In a tray of AA cells, this piece presses on one cell's minus end and joins it to the plus contact of the next. Datum: centre of the plus contact on the tray's end wall, X toward the sprung cell, Z off the wall.

- Plus contact: a brass eyelet with a 2.8 mm shank and a 5.2 mm flange, which clamps this piece to the wall.
- Sprung cell: axis at x 15.5. Its end stands 3.7 mm off the wall with the longest cell, and up to 5.6 mm with a short one.
- Between the two is a divider with a gap that reaches 1.8 mm off the wall.
- Contact force: 4 to 10 N at all cell lengths.
- It carries up to 1.7 A and is handled by pupils.
- 12,000 a year.

One wire can do both jobs and saves a joint, so eye, link and spring are formed in one run from 0.6 mm spring steel, nickel plated for the contact.

The open eye has a 3 mm bore for the 2.8 mm shank and lies flat under the flange. From it the link runs straight along the wall, one wire thick, and passes the divider's gap.

The spring has five turns, which narrow from 3.3 to 2.4 mm in radius. The first and last half turns lie flat, on the wall and on the cell. It is 9.4 mm high when free. Its rate is 79,000 x 0.6⁴/(8 x 221 x 4) = 1.45 N/mm, so it presses with about 8 N at 3.7 mm and 5.5 N at 5.6. Five turns of wire stack to about 3 mm, so the longest cell doesn't crush it solid. The widest turn sees about 650 MPa, which hard-drawn wire this thin stands.

The part in FreeCAD (millimetres):

```python
"""Link spring."""

import math

import FreeCAD as App
import Part
from FreeCAD import Vector

BAY_PITCH = 15.5
WIRE_D = 0.6
EYE_R = 1.8
LINK_RISE = 1.1
LINK_COILS = (3.3, 3.3, 3.2, 3.1, 3.1, 3, 2.9, 2.8, 2.7, 2.4)  # radius of each half turn


def spring_arcs(coils, step, flat=1):
    """Start, middle and end of each half turn of a contact spring; those on the wall and the last lie flat."""
    x, z, arcs = coils[0], WIRE_D / 2, []
    for k, r in enumerate(coils):
        way, rise = (-1) ** k, step * (flat <= k < len(coils) - 1)
        span = math.sqrt(4 * r * r - rise * rise)
        arcs.append((Vector(x, 0, z), Vector(x - way * span / 2, way * r, z + rise / 2), Vector(x - way * span, 0, z + rise)))
        x, z = x - way * span, z + rise
    return arcs


def link_spring_path():
    """Open eye round the eyelet, straight link to the next bay, conical spring."""
    r = LINK_COILS[0]
    lean = math.degrees(math.acos((r - EYE_R) / BAY_PITCH)) - 90
    place = App.Placement(Vector(BAY_PITCH, 0, 0), App.Rotation(Vector(0, 0, 1), -90 + lean))
    arcs = [[place.multVec(p) for p in arc] for arc in spring_arcs(LINK_COILS, LINK_RISE)]
    eye = [App.Rotation(Vector(0, 0, 1), -90 + lean - a).multVec(Vector(EYE_R, 0, WIRE_D / 2)) for a in (260, 130, 0)]
    return [eye, (eye[-1], arcs[0][0]), *arcs]


path = link_spring_path()

edges = [Part.Arc(*points).toShape() if len(points) == 3 else Part.LineSegment(*points).toShape() for points in path]
wire = Part.Wire(edges)
tangent = edges[0].tangentAt(edges[0].FirstParameter)
profile = Part.Wire([Part.Circle(path[0][0], tangent, WIRE_D / 2).toShape()])
spring = wire.makePipeShell([profile], True, False)

result = spring
Part.show(result)
```
